A racing drone's control antenna, 9 g with its plug, screws onto an SMA bulkhead socket that this part holds above a flat 2 mm aluminium plate. The socket has a 6.35 mm thread, and below it a flange 8 mm across flats and 2 mm high with an elbow under that, which reaches 1 mm into a slot 5 mm wide in the plate. Its axis leans 5 degrees toward the tail, and the flange's upper face must be 4.1 mm above the plate. The socket must not turn when its nut or the antenna is tightened. A lamp board, parallel to the flange, passes 6.6 mm above the plate at the axis and mustn't be touched; a 10 mm hole in it lets the socket and its nut through. A receiver begins 10.6 mm ahead of the axis and a rail 7.7 mm to its right. Crashes knock the antenna about; 600 are needed a year.

Knocks on the antenna must go into the plate and not into the lamp board, so the part is a small bridge of 6061-T6, milled from 12.7 mm square bar. That bar size is also its width, which clears the rail by 1.3 mm.

The roof is 2 mm thick and slopes 5 degrees, so the flange and the nut both seat squarely, and 0.5 mm is left under the board. The channel below is 8.2 mm wide. Its walls stand beside two flats of the 8 mm flange and stop it from turning, so no second spanner is needed inside.

Each leg is 6 mm long and has an M3 thread right through, 7.1 mm from the socket's axis, for a screw from under the plate. The whole is 20.2 mm long, which leaves 0.5 mm to the receiver. The socket's hole is 6.5 mm.

The model, in CadQuery:

```python
"""Antenna saddle. Carries the control antenna on the top plate; its legs keep the socket's hexagon from turning. It lies flat here: the model's x runs toward the tail, and its y up from the plate."""

from math import cos, radians, sin, tan
import cadquery as cq

BOTTOM_Z = 27
BOTTOM_T = 3
TOP_T = 2
POST_L = 20
ARM_Z = BOTTOM_Z + BOTTOM_T
TOP_Z = ARM_Z + POST_L
DECK_Z, DECK_SLOPE = 68.2, 5
DECK = cq.Location((0, 0, DECK_Z), (1, 0, 0), -DECK_SLOPE)
DECK_BOARD_UNDER = 4.4
DECK_PITCH = (5.8, 5.7)
DECK_FIRST = 97.3
DECK_SOCKET = (-2 * DECK_PITCH[0], DECK_FIRST - 6.5 * DECK_PITCH[1])
SMA_HOLE = 6.5
SMA_HEX = 8
SADDLE_W, SADDLE_ROOF, SADDLE_LEG, SADDLE_PLAY, SADDLE_UNDER = 12.7, 2, 6, 0.2, 0.5
SIDES = (1, -1)

DECK_SMA = (DECK * cq.Location((*DECK_SOCKET, -DECK_BOARD_UNDER - SADDLE_UNDER - SADDLE_ROOF))).toTuple()[0]  # the face that the deck socket's flange bears on
SADDLE_HALF = (SMA_HEX + SADDLE_PLAY) / 2
SADDLE_H = DECK_SMA[2] - TOP_Z - TOP_T


def saddle_points():
    """In (y, height above the plate), from the socket's axis; this y is the drone's, toward the tail. The roof has the lamp board's slope."""
    slope, outer = tan(radians(DECK_SLOPE)), SADDLE_HALF + SADDLE_LEG
    under = lambda y: (y, SADDLE_H - y * slope)
    over = lambda y: (y, under(y)[1] + SADDLE_ROOF / cos(radians(DECK_SLOPE)))
    foot = lambda y: (y - under(y)[1] * slope, 0)
    return [(-outer, 0), foot(-SADDLE_HALF), under(-SADDLE_HALF), under(SADDLE_HALF), foot(SADDLE_HALF), (outer, 0), over(outer), over(-outer)]


SADDLE_BORE = cq.Plane(
    origin=(0, SADDLE_H, SADDLE_W / 2),
    xDir=(0, 0, 1),
    normal=(sin(radians(DECK_SLOPE)), cos(radians(DECK_SLOPE)), 0),
)
SADDLE_TAPS = [(side * (SADDLE_HALF + SADDLE_LEG / 2), 0) for side in SIDES]

bore = cq.Workplane(SADDLE_BORE).circle(SMA_HOLE / 2).extrude(20, both=True)
taps = (
    cq.Workplane("XZ", origin=(0, 0, SADDLE_W / 2))
    .pushPoints(SADDLE_TAPS)
    .circle(3 / 2)
    .extrude(20, both=True)
)

result = (
    cq.Workplane("XY")
    .polyline(saddle_points())
    .close()
    .extrude(SADDLE_W)
    .edges("|Z")
    .edges(">>Y[-1] or >>Y[-2]")
    .fillet(1)
    .cut(bore)
    .cut(taps)
)
```
